- The panel closes one side of a quadcopter's body between two horizontal plates, stiffens the body against twist, and lets heat out from speed controllers inside.
- Datum: x along the body from the frame centre, height from midway between the plates. The plates are 1.5 mm thick with 21 mm between them.
- Round-ended slots 1.6 mm wide await its tabs. Upper plate: for tabs 7 mm long at x = -97.5, 1 and 98.5. Lower plate: 7 mm at -97.5 and 98.5, and 17 mm at -46 and 45, each with 0.2 mm of end play.
- The two panels stand 61.5 mm apart, centre to centre.
- Worst load: a 9.5 N m twist along the body.
- It must stand by itself in the upper plate during assembly.
- Yearly need: 600, for dry outdoor use.

Twist makes this a shear panel. Over a box of 61.5 x 22.5 mm, 9.5 N m gives 3.4 N/mm along each edge. On a 207 mm panel that is about 710 N, which the tabs must pass on.

I rout it from 1.5 mm carbon-fibre phenolic laminate, which fits the 1.6 mm slots. Three tabs go up and four down. If the upper three share equally, each tab end bears about 130 MPa on average over 1.2 x 1.5 mm. It meets the slot's round end at its edges first, where the pressure is higher, so this needs a proof test. Round reliefs of 2.2 mm at the roots let the edge sit flat on the plate, and 0.3 mm chamfers guide the tabs in.

Sixteen louvres, 13 x 3 mm, let heat out. They lean 30° and leave bands 4.7 mm high above and below, 3.6 mm beside some tab reliefs, to carry the shear. Two lengthwise slots of 16 x 3 mm fill the gaps between the louvre groups.

CAD program (CadQuery, mm):

```python
"""Side panel. x along the body, y up from midway between the plates."""

import cadquery as cq

SHEET = 1.5
GAP = 21  # between the main plates
SLOT_W = 3  # louvres and lengthwise slots
RELIEF_D = 2.2  # at a tab's root
EDGE_BREAK = 0.3
PANEL_ENDS = (-103, 104)
PANEL_TOP_TABS, PANEL_TOP_TAB_L = (-97.5, 1, 98.5), 7
PANEL_END_TABS = PANEL_TOP_TABS[::2]  # repeated below, to close the waist's box against twist
PANEL_FOOT_TABS, PANEL_FOOT_TAB_L = (-46, 45), 17
LOUVRE_ROWS = ((-81, 4), (-28.5, 8), (61.5, 4))  # first place, count
LOUVRE_PITCH, LOUVRE_L, LOUVRE_LEAN = 7.5, 13, 30
PANEL_SLOTS, PANEL_SLOT_L = (-43.5, 43), 16


def tabs(places, length, edge, way):
    """Tabs with a lead-in on the edge at that y, pointing that way, and the reliefs beside their roots."""
    lugs = (
        cq.Workplane("XY")
        .pushPoints([(x, edge + way * SHEET / 2) for x in places])
        .rect(length, SHEET)
        .extrude(SHEET)
        .edges("|Z")
        .edges(">Y" if way > 0 else "<Y")
        .chamfer(EDGE_BREAK)
    )
    reliefs = (
        cq.Workplane("XY")
        .pushPoints([(x + side * (length + RELIEF_D) / 2, edge) for x in places for side in (1, -1)])
        .circle(RELIEF_D / 2)
        .extrude(SHEET)
    )
    return lugs, reliefs


panel = (
    cq.Workplane("XY")
    .moveTo(sum(PANEL_ENDS) / 2, 0)
    .rect(PANEL_ENDS[1] - PANEL_ENDS[0], GAP)
    .extrude(SHEET)
)
for places, length, way in (
    (PANEL_TOP_TABS, PANEL_TOP_TAB_L, 1),
    (PANEL_FOOT_TABS, PANEL_FOOT_TAB_L, -1),
    (PANEL_END_TABS, PANEL_TOP_TAB_L, -1),
):
    lugs, reliefs = tabs(places, length, way * GAP / 2, way)
    panel = panel.cut(reliefs).union(lugs)

louvres = (
    cq.Workplane("XY")
    .pushPoints([(first + k * LOUVRE_PITCH, 0) for first, count in LOUVRE_ROWS for k in range(count)])
    .slot2D(LOUVRE_L, SLOT_W, 90 + LOUVRE_LEAN)
    .extrude(SHEET)
)
slots = (
    cq.Workplane("XY")
    .pushPoints([(x, 0) for x in PANEL_SLOTS])
    .slot2D(PANEL_SLOT_L, SLOT_W)
    .extrude(SHEET)
)

result = panel.cut(louvres).cut(slots)
```
